This terminal links a control wire to the spring leaf of the alarm contact in a motor overload relay, at 250 V.

Measured from the screw axis at the housing's seat, with x right, y inward and z up (mm):

- M3.5 × 0.6 screw, 1.0 N m; wire pull 40 N towards -y.
- Groove entered from +y: 8.0 wide, 1.0 high, from y -3.7. Below it a slot 4.8 wide and 1.3 deep ends at y -2.25.
- The leaf, 2.4 wide, needs a flat face at x -1.4, looking left: y 13.7 to 16.1, z -8.2 to -6.2.
- A reset spring, 3.6 in diameter, stands at x 2.7, y 14.4, from z -1.5 up. Its table fills x 0.2 to 5.2 from y 5.6 back, up to z -1.1.
- The floor is at z -8.8. From y 7 back, another live part lies left of x -3.6; keep 1.5 of air to it.
- Make 100,000 a year.

The leaf's seat lies beside the reset spring and well below the wire clamp, so a straight tail would run into the spring. The tail therefore turns down in front of it, at y 7 to 10. A foot 2 mm high then runs back past the table, 0.6 mm clear of it, to the leaf.

I stamp the part from 1 mm brass C260, which taps, bends and welds well. A collar drawn 0.9 mm down gives 1.9 mm of thread. At 1.0 N m the screw pulls about 1430 N, or 90 MPa in thread shear.

The same collar bears on the front end of the housing's slot and takes the wire's pull. The head is 8.1 mm wide, a 0.1 mm press in its groove, and one saw tooth on each edge stops it backing out.

The leg keeps 2.2 mm of air to the live part on its left.

CAD program (FreeCAD, mm):

```python
"""NO terminal. The brief's datum, the screw axis at the housing's seat, is at x -6.5, y 26.2, z 76.5 here; the axes point the same way."""

import math

import FreeCAD as App
import Part
from FreeCAD import Vector

AUX_X, AUX_Y, AUX_Z, AUX_T = (-16.8, -6.5, 6.5, 16.8), 26.2, 76.5, 1  # terminals 98, 97, 95, 96, for 250 V
AUX_SEAT_Y = (22.5, 23.6)
AUX_HEAD_W = 8.1
AUX_COLLAR = 0.9
AUX_THREAD = 3.5
AUX_HEAD_END = 29.6
LEAF_Z = (68.3, 70.3)
NO_Y = (39.9, 42.3)
NO_LEG_X = -7.4
NO_LEG_Y = (33.3, 36.1)


def block(xs, ys, zs):
    """A box between limits."""
    return Part.makeBox(xs[1] - xs[0], ys[1] - ys[0], zs[1] - zs[0], Vector(xs[0], ys[0], zs[0]))


def about(middle, size):
    return middle - size / 2, middle + size / 2


def both_sides(*half):
    """The points of a symmetric outline, from those of its right half."""
    return *half, *((-u, v) for u, v in reversed(half))


def barb(half, y):
    """A saw tooth in a terminal's edge, which lets it in from the rear and bites against its return."""
    return (half, y), (half - 0.4, y), (half, y + 2)


def aux_head(x):
    """The outline of the terminal's head; it ends 2.2 mm short of the groove's rear end, which leaves 6 mm of creepage to the next terminal's head."""
    half = AUX_HEAD_W / 2
    return [(x + u, v) for u, v in both_sides((half - 0.6, AUX_SEAT_Y[0] - 0.2), (half, AUX_SEAT_Y[0] + 0.4), *barb(half, 26.8), (half, AUX_HEAD_END))]


TOP_Z = AUX_Z + AUX_T
NO_TAIL_X = (-5.7, -3)
LEG_XS = about(NO_LEG_X, AUX_T)
BEND_X = LEG_XS[1] + AUX_T  # centre of the bend, with an inside radius of AUX_T
BEND_Z = AUX_Z - AUX_T


def leg_point(x, z):
    return Vector(x, NO_LEG_Y[0], z)


def bend(radius):
    """A quarter circle about the centre of the bend, from the tail to the leg."""
    d = radius * math.sqrt(0.5)
    return Part.Arc(
        leg_point(BEND_X, BEND_Z + radius),
        leg_point(BEND_X - d, BEND_Z + d),
        leg_point(BEND_X - radius, BEND_Z),
    ).toShape()


# Flat head and tail
head_points = [Vector(x, y, AUX_Z) for x, y in aux_head(AUX_X[1])]
head = Part.Face(Part.makePolygon(head_points + head_points[:1])).extrude(Vector(0, 0, AUX_T))
tail = block(NO_TAIL_X, (AUX_HEAD_END, NO_LEG_Y[1]), (AUX_Z, TOP_Z))

# Leg, bent down from the tail
down = [
    leg_point(LEG_XS[0], BEND_Z),
    leg_point(LEG_XS[0], LEAF_Z[0]),
    leg_point(LEG_XS[1], LEAF_Z[0]),
    leg_point(LEG_XS[1], BEND_Z),
]
end = [
    leg_point(BEND_X, AUX_Z),
    leg_point(-5, AUX_Z),
    leg_point(-5, TOP_Z),
    leg_point(BEND_X, TOP_Z),
]
leg_outline = Part.Wire(
    [bend(2 * AUX_T)]
    + [Part.LineSegment(a, b).toShape() for a, b in zip(down, down[1:])]
    + [bend(AUX_T)]
    + [Part.LineSegment(a, b).toShape() for a, b in zip(end, end[1:])]
)
leg = Part.Face(leg_outline).extrude(Vector(0, NO_LEG_Y[1] - NO_LEG_Y[0], 0))
leaf = block(LEG_XS, (NO_LEG_Y[1], NO_Y[1]), LEAF_Z)

# Collar drawn down from the underside, and tapped
collar_base = Vector(AUX_X[1], AUX_Y, AUX_Z - AUX_COLLAR)
collar = Part.makeCylinder((AUX_THREAD + AUX_T) / 2, AUX_COLLAR, collar_base)
bore = Part.makeCylinder(AUX_THREAD / 2, AUX_COLLAR + AUX_T, collar_base)

result = head.multiFuse([tail, leg, leaf, collar]).cut(bore).removeSplitter()
Part.show(result)
```
